In a robot's shoulder, the reducer's input hub sits straight on the motor shaft and must not creep off it. This part holds it there. Lengths are from the hub's outer face.
- Hub: 14 mm bore, face 25 mm across, with a keyway that reaches 9.3 mm from the axis.
- Shaft: 14 mm, ending 0.5 mm below the hub's face, with an M5 thread 10 mm deep in its end. The hub's inner end sits against a 15 mm shoulder on the shaft, 17.5 mm below the hub's face.
- The floor of the reducer's cup, which has a 20 mm hole, lies 10 mm beyond the hub's face.
- It turns with the shaft at up to 4800 rpm, in grease.
- 450 a year.

A plain disc under one M5 screw does the job. I make it 19 mm across: that covers the keyway but for the tips of its corners, so the key cannot work out either.

The thickness follows from the screw. An M5 × 12 through a thin 1 mm washer would push 10.5 mm into a 10 mm thread and bottom before it clamps. With 4 mm of disc, 7.5 mm goes into the thread. The disc and the 5 mm screw head stand 9 mm high, which ends 1 mm short of the cup's floor.

The shaft ends 0.5 mm below the hub, so the disc bears on the hub alone. It is laser-cut from 4 mm S235 with a 5.5 mm hole, and zinc-plated.

The model, in CadQuery:

```python
"""Cam retainer."""

import cadquery as cq

CLEAR = {3: 3.4, 4: 4.5, 5: 5.5, 6: 6.6, 8: 9}
END_SCREW = 5
CAM_WASHER_D, CAM_WASHER_THICK = 19, 4

result = (
    cq.Workplane("XY")
    .circle(CAM_WASHER_D / 2)
    .circle(CLEAR[END_SCREW] / 2)
    .extrude(CAM_WASHER_THICK)
)
```
